- Carries current and motion to the moving contact of a vacuum switch: 1,250 A, 31.5 kA for 4 s, and 3,300 N of closing force. Datum: its inner end, z = 0, switch closed.
- Inner end: brazed near 830 °C into a socket 24 mm across and 3.1 mm deep.
- Guide from z = 51.6 to 81.6: bore 30.08 mm, with two opposite keys 4.92 mm wide and 27.08 mm between tips. It slides on from above.
- The stem rises 9 mm in service and must stop against the guide's lower face at 12 mm. Wear lets it sink 3 mm.
- A collar with a 34 mm bore passes over it at assembly.
- Outside, from z = 83.1: 30 mm round with flats 27 mm apart, at least 30 mm clear when worn.
- M12 push rod, at least 18 mm engaged, 40 N·m.
- At most 0.7 kg; 20,000 a year.

Current decides the material: OFHC copper, turned from bar, with flats and keyways milled.

The inner 37.6 mm is a neck of 23.9 mm, which fits the socket. Its 449 mm² carries 2.8 A/mm² and warms by about 120 K from cold in the 4 s fault. Keeping 30 mm beyond the socket would add 80 g and break the mass limit; as drawn the stem weighs about 0.64 kg.

A shoulder 32 mm across ends at z = 39.6, exactly 12 mm below the guide, and still passes the collar. Above it the stem is 30 mm round. Two keyways, 5 mm wide, run level with the flats and open into them, so the guide's keys slide in from above.

The flats are 40 mm long, which leaves 37 mm clear when worn. Brazing leaves the copper soft, and 40 N·m pulls the rod with about 16.7 kN. The M12 thread is therefore 28 mm deep, well past the 18 mm asked; the extra depth helps only if the rod is long enough to fill it.

CAD program (build123d, mm):

```python
"""Moving stem."""

from math import radians, tan
from build123d import *

BORED = 0.1
EDGE = 0.3
GAP = 9
OVERTRAVEL = 3  # 1 for the widest rated gap, 0.5 for the stack's tolerance, 1.5 for overshoot
TRAVEL = GAP + OVERTRAVEL
ENVELOPE_H = 132
CAP_H = 9.5
CAP_SINK = 3.5
CAP_T = 1
FLANGE_T = 2
SCREEN_T = 0.6
STEM_D, STEM_AF, STEM_PROUD = 30, 27, 40
ROD_THREAD, ROD_PITCH = 12, 1.75  # ISO 261 M12 for the push rod; the flats are ISO 272
ROD_DEPTH = 28
DRILL_PAST, DRILL_POINT = 6, 140
COUNTERSINK = 1
TERMINAL_PROUD = 4
STOP_D, STOP_H = 32, 2
SPIGOT_D = 24
BELLOWS_H = 66
BOSS_H = 13
BOSS_T, BOSS_LIFT = 1.5, 0.5
GUIDE_H = 28
GUIDE_T = 2
KEYS, KEY_W = 2, 5
CAP_FLOOR = CAP_H - CAP_SINK
COLLAR_H = CAP_T + BOSS_LIFT + BOSS_H - BOSS_T - GUIDE_T
Z_ENVELOPE = TERMINAL_PROUD + CAP_H
Z_UPPER_CAP = Z_ENVELOPE + ENVELOPE_H
Z_CEILING = Z_UPPER_CAP + CAP_FLOOR - CAP_T
Z_BOSS = Z_UPPER_CAP + CAP_FLOOR + BOSS_LIFT
Z_TOP = Z_BOSS + BOSS_H + STEM_PROUD
Z_GUIDE = Z_CEILING + COLLAR_H
Z_BELLOWS = Z_CEILING - FLANGE_T - BELLOWS_H
Z_STEM = Z_BELLOWS - SCREEN_T
STEM_H = Z_TOP - Z_STEM
STOP_Z = Z_GUIDE - GUIDE_H - TRAVEL - Z_STEM


def shaft_r(hole, play=BORED):
    """Radius of the spigot that is brazed into a hole."""
    return (hole - play) / 2


def corners(sketch, *points):
    return [sketch.vertices().sort_by_distance(point)[0] for point in points]


def tapped_hole(d, pitch, depth):
    """The room of a countersunk blind thread, from z = 0 upward."""
    core, drilled = (d - pitch) / 2, depth + DRILL_PAST
    with BuildPart() as hole:
        with BuildSketch(Plane.XZ):
            Polygon((0, 0), (d / 2 + COUNTERSINK, 0), (d / 2, COUNTERSINK), (d / 2, depth), (core, depth),
                    (core, drilled), (0, drilled + core / tan(radians(DRILL_POINT / 2))), align=None)
        revolve(axis=Axis.Z)
    return hole.part


neck, stop, shank, under = shaft_r(SPIGOT_D), STOP_D / 2, STEM_D / 2, STOP_Z - STOP_H
thread = tapped_hole(ROD_THREAD, ROD_PITCH, ROD_DEPTH)
with BuildPart() as stem:
    with BuildSketch(Plane.XZ) as section:
        Polygon((0, 0), (neck, 0), (neck, under), (stop, under), (stop, STOP_Z), (shank, STOP_Z),
                (shank, STEM_H), (0, STEM_H), align=None)
        chamfer(corners(section, (neck, 0), (stop, under), (shank, STEM_H)), EDGE)
    revolve(axis=Axis.Z)
    # Spanner flats, over the whole length that stands outside
    with BuildSketch(Plane.XY.offset(STEM_H)):
        Circle(STEM_D)
        Rectangle(STEM_AF, 2 * STEM_D, mode=Mode.SUBTRACT)
    extrude(amount=-STEM_PROUD, mode=Mode.SUBTRACT)
    # A keyway runs on level with each flat, so that the guide's keys slide in from above
    with BuildSketch():
        with PolarLocations(STEM_AF / 2, KEYS):
            Rectangle(KEY_W, KEY_W, align=(Align.MIN, Align.CENTER))
    extrude(amount=STEM_H, mode=Mode.SUBTRACT)
    with Locations(Location((0, 0, STEM_H), (180, 0, 0))):
        add(thread, mode=Mode.SUBTRACT)

result = stem.part
```
